The wrist of a small robot swings between two forearm cheeks and contains the motor that turns the tool. Datum: wrist centre; pitch axis y, tool axis x, with the tool toward −x.

- Cheeks at y ±31.
- Pitch gear output: a hub on a face at y 20, with an 11 mm press spigot; eight M3 and one 3 mm pin share nine places on a 17 mm circle. The pin's bore opens into the gear's grease, which mustn't reach the motor.
- A fixed gear carrier, 50 mm across, reaches in to y 21.
- Bearing 32 × 7 from y −30.5 to −23.5, with a 0.5 mm shim behind it.
- Fixed 5 mm stop pin at radius 22, toward −x, tip at y −26; from straight, the wrist turns ±122°.
- Tool gear on x −44: 46 mm pilot, eight M3 on 57.
- Motor 28 mm square, from x −29 to 39.
- Rear cover at x 30: M3 at z ±22.
- On the same face: an M4 earth screw at y −11.5, z 19, on bare metal, since the motor runs on 200 V; and an M3 at y −18.5, z −14 for the finger that leads the motor's wires out through the bearing.
- Peak 16 N m; 1,000 a year.

The motor fills the middle, so everything else has to fit between its flanks at y ±14 and the cheeks at ±31. I make the housing 59 mm wide, which leaves 1.5 mm a side.

It is a short barrel, sand-cast in A356 over one core, milled from four sides and painted, with the milled faces masked so that the earth screw sits on bare metal. At 1,000 a year that needs only a pattern and a core box.

The web for the pitch output is 5 mm thick, from y 15 to 20, and stands just 1 mm off the motor. The hollow pin's hole in it is therefore blind: 3.5 mm deep, with a 1.5 mm floor that keeps the grease in the gear.

On the other side the bearing seat is 6.5 mm deep, which takes the shim and lets the bearing stand 1 mm proud. A curved groove, 4 mm deep, runs round that seat for the stop pin, and its ends set the travel. The back is open at x 30, so the motor's plugs can be reached.

The part in CadQuery (millimetres):

```python
"""Wrist housing. Of the arm's joints J1 to J6, J5 is the wrist's pitch and J6 turns the tool; the near side is -y."""

import math
import cadquery as cq

LIMITS = {"J1": (-160, 160), "J2": (-120, 120), "J3": (19, 160), "J4": (-160, 160), "J5": (-120, 120), "J6": (-360, 360)}
OVERRUN = 2  # J1, J4 and J5 meet a hard stop about this far past their limits, and are mastered against it
WALL = 4.5
DRAFT = 1.5
SKIM = 1.5
LEAD_IN = 0.5
SEAT_PLAY = 0.01
SHIM = 0.5  # under an outer ring, picked to leave 0.02 to 0.05 of end play
PITCH = {2.5: 0.45, 3: 0.5, 4: 0.7, 5: 0.8, 6: 1, 8: 1}
WRIST_R = 32
WRIST_HALF = 29.5
WRIST_BARREL_R = 29
WRIST_FRONT = 44
WRIST_BEARING_OUT = 1  # the near J5 bearing stands this far out of the wrist's flank
WRIST_REAR = 30  # the cover's seam lies behind the J5 bearings, not on their axis
WRIST_BORE = 46
WRIST_COVER_SCREWS = 22
WRIST_EARTH_AT = (-11.5, 19)
J6_MOTOR_FACE = 29
FINGER_SCREW = (-18.5, -14)
GEAR6_CIRCLE, GEAR6_SCREW, GEAR6_COUNT = 57, 3, 8  # 27 long: its circular spline reaches back into the wrist
GEAR5_D, GEAR5_SCREW, GEAR5_BOSS, GEAR5_BORE = 50, 3, 23, 11
GEAR5_OUT_CIRCLE, GEAR5_OUT_COUNT = 17, 9
J5_FACE = 20
J5_WEB = 5
J5_PIN = (3, 12)  # a slotted spring pin clocks hub and flexspline on the web, and gives as their pilots seat
J5_PIN_DEEP = 3.5  # the pin is hollow, so its hole in the web is blind and keeps the grease in the gear
STOP5_PIN, STOP5_RADIUS, STOP5_ANGLE, STOP5_REACH = (5, 16), 22, 180, 3.5
GROOVE_PLAY = 0.5
B6804_D, B6804_WIDE = 32, 7
TAP_RUN_OUT, DRILL_POINT = 3, 0.18  # pitches drilled past a blind thread; height of the point in diameters


def across(y=0, side=1):
    """The plane at y whose normal is along y."""
    return cq.Plane((0, y, 0), (1, 0, 0), (0, side, 0))


def along(x=0, side=1):
    """The plane at x whose normal is along x."""
    return cq.Plane((x, 0, 0), (0, 1, 0), (side, 0, 0))


def polar(radius, angle):
    return radius * math.cos(math.radians(angle)), radius * math.sin(math.radians(angle))


def on_circle(diameter, count, first=0.0):
    return [polar(diameter / 2, first + 360 * k / count) for k in range(count)]


def slope(depth, angle=DRAFT):
    return abs(depth) * math.tan(math.radians(angle))


def block(x=(-400, 400), y=(-400, 400), z=(-400, 400)):
    return cq.Workplane("XY").box(x[1] - x[0], y[1] - y[0], z[1] - z[0], centered=False).translate((x[0], y[0], z[0]))


def spun(profile, plane, points=((0, 0),)):
    """A profile of (radius, height) corners revolved about the plane's normal, at each of the points."""
    solid = cq.Workplane("XZ").polyline(profile).close().revolve(360, (0, 0, 0), (0, 1, 0)).val()
    return cq.Workplane(plane).pushPoints(points).eachpoint(lambda place: solid.moved(place), True)


def rod(radius, start, end, plane, draft=0.0):
    """A round boss along the plane's normal; it has its radius at end and widens by its draft toward start."""
    return spun([(0, start), (radius + slope(end - start, draft), start), (radius, end), (0, end)], plane)


def bore(plane, d, depth, fit=False, points=((0, 0),)):
    r = d / 2
    mouth = [(r + LEAD_IN, 0), (r, -LEAD_IN)] if fit else [(r, 0)]
    return spun([(0, 0), *mouth, (r, -depth), (0, -depth)], plane, points)


def tapped(plane, points, d, depth):
    """Blind threaded holes with their drilled run-out and point."""
    core = round(d - PITCH[d], 2)
    floor = depth + TAP_RUN_OUT * PITCH[d]
    profile = [(0, 0), (d / 2, 0), (d / 2, -depth), (core / 2, -depth), (core / 2, -floor), (0, -floor - DRILL_POINT * core)]
    return spun(profile, plane, points)


def stop_groove(plane):
    """The round-ended curved slot in which the J5 stop pin runs."""
    swing = LIMITS["J5"][1] + OVERRUN - math.degrees(GROOVE_PLAY / STOP5_RADIUS)
    start, end = STOP5_ANGLE - swing, STOP5_ANGLE + swing
    r = STOP5_PIN[0] / 2 + GROOVE_PLAY
    inner, outer = STOP5_RADIUS - r, STOP5_RADIUS + r
    tip, turn = math.hypot(STOP5_RADIUS, r), math.degrees(math.atan2(r, STOP5_RADIUS))
    return (
        cq.Workplane(plane)
        .moveTo(*polar(outer, start))
        .threePointArc(polar(outer, STOP5_ANGLE), polar(outer, end))
        .threePointArc(polar(tip, end + turn), polar(inner, end))
        .threePointArc(polar(inner, STOP5_ANGLE), polar(inner, start))
        .threePointArc(polar(tip, start - turn), polar(outer, start))
        .close()
        .extrude(-STOP5_REACH - GROOVE_PLAY)
    )


def wrist_casting():
    front, rear, half = -WRIST_FRONT - SKIM, WRIST_REAR + SKIM, WRIST_HALF + SKIM
    bore_r, room_r = WRIST_BORE / 2 - SKIM, WRIST_R - WALL - 0.5
    room = (
        spun([(0, front - 1), (bore_r, front - 1), (bore_r, front + 12), (room_r, front + 18), (room_r, 0), (WRIST_HALF - WALL, rear + 1), (0, rear + 1)], along())
        .cut(block(x=(front + 11, 60), y=(J5_FACE - WALL, 60)))
        .cut(rod(GEAR5_BOSS / 2 + 1, J5_FACE, J5_FACE - J5_WEB - SKIM, across(), 10))
        .cut(block(x=(front + 11, 60), y=(-60, B6804_WIDE + 1.5 - WRIST_HALF)))
    )
    for y, z in (*on_circle(2 * WRIST_COVER_SCREWS, 2, 90), WRIST_EARTH_AT, FINGER_SCREW):
        boss = (
            cq.Workplane(along(rear - 14))
            .pushPoints([(1.25 * y, 1.25 * z)])
            .slot2D(math.hypot(y, z) / 2 + 8, 8, math.degrees(math.atan2(z, y)))
            .extrude(16)
        )
        room = room.cut(boss)
    return (
        spun([(0, front), (WRIST_R, front), (WRIST_R, 0), (WRIST_HALF, rear), (0, rear)], along())
        .intersect(block(y=(-half, half)))
        .union(spun([(0, -half), (WRIST_BARREL_R, -half), (WRIST_BARREL_R + slope(half), 0), (WRIST_BARREL_R, half), (0, half)], across()))
        .cut(room)
        .cut(rod(GEAR5_D / 2 - 1, 60, J5_FACE + SKIM, across(), DRAFT))
        .cut(rod(B6804_D / 2 - 3.5, 0, 60, across(side=-1)))
    )


def wrist_features():
    front, rear = along(-WRIST_FRONT, side=-1), along(WRIST_REAR)
    flank, web = across(-WRIST_HALF, side=-1), across(J5_FACE - J5_WEB, side=-1)
    pin, *screws = on_circle(GEAR5_OUT_CIRCLE, GEAR5_OUT_COUNT)
    return [
        # flanks
        block(y=(WRIST_HALF, 60)),
        block(y=(-60, -WRIST_HALF)),
        # J5 carrier room
        bore(across(WRIST_HALF), GEAR5_D + 2, WRIST_HALF - J5_FACE),
        # J5 web and support bearing seat
        bore(flank, B6804_D - 3.5, WRIST_HALF + J5_FACE - J5_WEB),
        bore(flank, B6804_D + SEAT_PLAY, B6804_WIDE + SHIM - WRIST_BEARING_OUT, fit=True),
        stop_groove(flank),
        # J5 centring bore, output screws and output pin
        bore(web, GEAR5_BORE, J5_WEB + 0.5, fit=True),
        bore(web, GEAR5_SCREW, J5_WEB, points=screws),
        bore(across(J5_FACE), J5_PIN[0], J5_PIN_DEEP, points=[pin]),
        # adapter face, adapter pilot and J6 reducer screws
        block(x=(-80, -WRIST_FRONT)),
        bore(front, WRIST_BORE, WRIST_FRONT - J6_MOTOR_FACE + 0.5, fit=True),
        tapped(front, on_circle(GEAR6_CIRCLE, GEAR6_COUNT, 22.5), GEAR6_SCREW, 7),
        # cover face, cover screws, earth screw and cable finger screw
        block(x=(WRIST_REAR, 60)),
        tapped(rear, on_circle(2 * WRIST_COVER_SCREWS, 2, 90), 3, 7),
        tapped(rear, [WRIST_EARTH_AT], 4, 8.5),
        tapped(rear, [FINGER_SCREW], 3, 7.5),
    ]


wrist = wrist_casting()
for feature in wrist_features():
    wrist = wrist.cut(feature, clean=False)

result = wrist
```
